Here is a small bracket with a heavy job: it carries the air cylinder that raises and lowers a saw. It sits on the front of an upright cover of 4.76 mm steel, the datum. Behind the cover, ribs stand 50 mm to either side of the cylinder's axis.

The axis is 55 mm ahead of the cover. The cylinder is ISO 21287, bore 80, with a body 95 mm square. It stands on the part with its 20 mm rod down, and has four M10 threads on a 72 mm square in its lower face. It is lowered in from above with a lock nut, 24 mm across flats, already on the rod.

Force: 3 kN, up or down, at every stroke. 20 a year.

The part is a cantilever: 3 kN at 55 mm gives 165 Nm at the weld. With 120 mm of width and 12.7 mm of thickness the root sees 51 MPa. The force turns round between down and up, so the toes of the weld see a range of 102 MPa each time the saw goes down and up again. A fillet weld of fatigue class 63 (63 MPa at 2 million cycles) stands that 2,000,000 × (63/102)³ = 470,000 times at most, so the toes must be checked for cracks well before then, with the saw propped up and the cylinder taken off, as its body hides the upper ones. The width also spans both ribs behind the cover, so the moment goes into them and not into thin sheet.

The plate is S235, laser-cut, and reaches 107 mm from the cover. That leaves 10.5 mm of metal ahead of the front screw holes. The rear screw heads keep 11 mm from the cover, which is room for the weld. Above the plate the cylinder's body stands only 7.5 mm off the cover, so the upper fillet is kept to 5 mm legs.

The centre hole is 34 mm, as the lock nut measures 27.7 mm over its corners and has to pass. Four 11 mm holes take M10 screws from below. The two front corners are rounded to 8 mm.

The model, in CadQuery:

```python
"""Drop shelf. The cover's front is the plane y = -600; the cylinder's axis is at x = -150, y = -655, and its lower face stands on z = 2090."""

import cadquery as cq

P13 = 12.7
CLEARANCE = {3: 3.4, 5: 5.5, 6: 6.6, 8: 9, 10: 11, 12: 13.5, 16: 17.5}  # ISO 273, medium
COVER_FRONT = -600
DROP_AT = (-150, -655)
DROP_Z = 2090


def make_drop_shelf():
    x, y = DROP_AT
    top = (x, y, DROP_Z)
    return (
        cq.Workplane("XY", origin=(x - 60, y - 52, DROP_Z - P13))
        .box(120, COVER_FRONT - (y - 52), P13, centered=False)
        .edges("|Z and <Y")
        .fillet(8)
        .faces(">Z")
        .workplane(origin=top)
        .hole(34)
        .faces(">Z")
        .workplane(origin=top)
        .rarray(72, 72, 2, 2)  # ISO 21287, bore 80
        .hole(CLEARANCE[10])
    )


result = make_drop_shelf()
```
